We need a rudder for a drone's fin. It turns 20 degrees each way at 65 m/s.

Positions are from the hinge line, and along it from the plane of the control horn, upward positive. The opening in the fin runs from -36 to 327 mm. The fin's outside is about 8.5 mm either side of the middle plane at the hinge line and tapers by 5.5 degrees a side to a trailing edge 1.6 mm thick, 80 mm behind the line. The fin's spar ends 1.5 mm ahead of the line. Three hinges stand at 22, 160 and 295; each has a 4.9 mm shank that reaches 19 mm back into the rudder.

The horn's foot lies on the left face, with M3 screws 13 and 37 mm behind the line, both at -10. They go into pronged tee nuts with a 12 mm flange and a 4.5 mm barrel. A stalled servo pulls on the horn with 167 N, 36 mm from the hinge. It lives outdoors; 200 a year.

Hinge line and trailing edge are parallel, so the rudder has one section over its whole length and can be sawn from spruce trailing-edge strip. Solid wood holds hinges and nuts without added blocks and weighs about 110 g at this size. Paint keeps the weather out.

It is 359 mm long, which leaves 2 mm at each end. The section is a wedge, 15.8 mm thick near the nose and 1.6 mm at the trailing edge, flush with the fin. The nose starts 1 mm behind the hinge line and is bevelled 25 degrees a side. At 20 degrees of throw its corner is still behind the line, about 3 mm from the spar.

The hinge holes are 5 mm wide and end 20 mm behind the line, leaving room for glue beyond the shank. The horn screws pass right through the wood to tee nuts on the far face, so 167 N cannot tear them out of the grain. Spot faces of 12.5 mm sink the flanges. These lie square to the screws and so 11 degrees askew to the far face: the rear edge is about flush, the front edge 2 mm under. All the weight lies behind the hinge, so flutter has to be tested.

The model, in CadQuery:

```python
"""Rudder, lying on its left face: X forward from the hinge line, Y up along it from the horn's plane, Z to the aircraft's right."""

from math import radians, tan
import cadquery as cq

TEE_NUT_BARREL = 4.5
WEDGE = 1.72
SLOPE = WEDGE * 0.055
EDGE = 0.8
SURFACE_CHORD = 80
BEVEL = 25
NOSE_GAP = 1
RUDDER = (-34, 325)
RUDDER_HINGES = (22, 160, 295)
HINGE_D = 5
HINGE_SHANK = 19
HORN_SCREWS = [(-13, 10), (-37, 10)]
HORN_GRIPS = (12.5, 8)
SPOT_FACE = 12.5


def drilled(d, y, depth):
    """A blind hole that ends in the drill's point."""
    return (
        cq.Workplane("XY", origin=(0, y, 0))
        .polyline([(0, 0), (0, d / 2), (-depth, d / 2), (-depth - 0.3 * d, 0)])
        .close()
        .revolve(360, (0, 0), (1, 0))
    )


def surface_section(chord):
    """Corners of a control surface behind its hinge: a wedge with a bevelled nose."""
    bevel = tan(radians(BEVEL))
    depth = (EDGE + SLOPE * (chord - NOSE_GAP)) / (1 + SLOPE * bevel)
    shoulder = -NOSE_GAP - depth * bevel
    return [(-NOSE_GAP, 0), (shoulder, depth), (-chord, EDGE), (-chord, -EDGE), (shoulder, -depth)]


HORN_SEAT = cq.Plane(
    origin=(0, 0, -EDGE - SLOPE * SURFACE_CHORD),
    xDir=(1, 0, -SLOPE),
    normal=(-SLOPE, 0, -1),
)

surface = (
    cq.Workplane("XZ", origin=(0, RUDDER[1], 0))
    .polyline(surface_section(SURFACE_CHORD))
    .close()
    .extrude(RUDDER[1] - RUDDER[0])
)

for y in RUDDER_HINGES:
    surface = surface.cut(drilled(HINGE_D, y, HINGE_SHANK + 1))

for (x, y), grip in zip(HORN_SCREWS, HORN_GRIPS):
    seat = cq.Workplane(HORN_SEAT).workplane(offset=-grip).center(x, y)
    surface = surface.cut(seat.circle(TEE_NUT_BARREL / 2).extrude(20, combine=False))
    surface = surface.cut(seat.circle(SPOT_FACE / 2).extrude(-20, combine=False))

result = surface
```
